Design the removable side of a belt blade: it shields the belt where it turns round the end wheels, and a fitter takes it off to change the belt. Three a machine, 1,200 a year.

Datum is the deck's top at the blade's middle; x across, y along, z up, in mm. The wheels' faces reach x 10. The end wheels are centred at y ±154, z 53, and the belt round them reaches y ±172.1. Between them the belt also runs under a tension wheel, 30 in diameter, at z 43 and, depending on the lane, at y 41 or −41. The fixed plate opposite ends at y ±173, with its outer face at x −15. Acetal slide bars between the wheels have lips that start at z 65.1 and reach x 14; they may lean on this part with about 50 N each.

The deck has M6 threads at x 26.5, y ±163. Once the screws are out, the part must come away toward +x. The air is dry and dusty.

It guards and steadies but carries almost nothing, so 1.5 mm DC01 will do, laser cut, bent and powder coated.

The upright stands at x 12.5, 2.5 mm clear of the wheels, and is 65 high, so the bars' lips lie 0.1 mm above its edge and cannot tip far. A foot bends outward to x 35 and takes the two screws.

At each end a tab bends across the blade to x −15, from z 10 to 52, and shields the place where belt and wheel meet. Its inner face is at y 173.5: 1.4 mm from the belt and 0.5 mm past the plate's end, so the cover slides off sideways without catching.

The upright has no windows. Four of 51 × 24, from z 16 to 40, would let the fitter see the belt, but they would also let fingers in. The belt runs onto the tension wheel at about z 37, right behind where a window would be, and the wheel's face turns only 4 mm behind the cover's outer face. The belt can be seen from above.

CAD program (CadQuery, mm):

```python
"""Blade cover."""

import cadquery as cq

SHEET = 3
THIN = 1.5
CLEAR = {2: 2.2, 2.5: 2.9, 3: 3.4, 4: 4.5, 5: 5.5, 6: 6.6, 8: 9}
BLADE_LENGTH, BLADE_HEIGHT, BLADE_CORNER = 350, 65, 12
PLATE_X, COVER_X = -12, 12.5  # inner faces
FOOT, FOOT_SCREW = 21, 12.5  # from the outer face
COVER_SCREW_Y = 163
END_TAB = (10, 52)


def make_blade_cover():
    half, outer = BLADE_LENGTH / 2 - 2 * THIN, COVER_X + THIN
    cover = (
        cq.Workplane("XZ")
        .moveTo(COVER_X, BLADE_HEIGHT)
        .lineTo(COVER_X, 2 * THIN)
        .tangentArcPoint((outer + THIN, 0), relative=False)
        .lineTo(outer + FOOT, 0)
        .lineTo(outer + FOOT, THIN)
        .lineTo(outer + THIN, THIN)
        .tangentArcPoint((outer, 2 * THIN), relative=False)
        .lineTo(outer, BLADE_HEIGHT)
        .close()
        .extrude(half, both=True)  # closed, to keep fingers from the tension wheel
        .edges("|X and >Z")
        .fillet(BLADE_CORNER)
        .edges("|Z and >X")  # foot
        .fillet(4)
    )
    screws = (
        cq.Workplane("XY")
        .pushPoints([(outer + FOOT_SCREW, k * COVER_SCREW_Y) for k in (1, -1)])
        .circle(CLEAR[6] / 2)
        .extrude(THIN)
    )
    # end tabs shield the nip of the end wheels
    y = BLADE_LENGTH / 2
    tab = (
        cq.Workplane("XY", origin=(0, 0, END_TAB[0]))
        .moveTo(PLATE_X - SHEET, y - THIN)
        .lineTo(COVER_X - THIN, y - THIN)
        .tangentArcPoint((COVER_X, half), relative=False)
        .lineTo(COVER_X, half - THIN)
        .lineTo(outer, half - THIN)
        .lineTo(outer, half)
        .tangentArcPoint((COVER_X - THIN, y), relative=False)
        .lineTo(PLATE_X - SHEET, y)
        .close()
        .extrude(END_TAB[1] - END_TAB[0])
        .edges("|Y and <X")
        .fillet(1.5)
    )
    return cover.cut(screws).union(tab).union(tab.mirror("XZ"))


result = make_blade_cover()
```
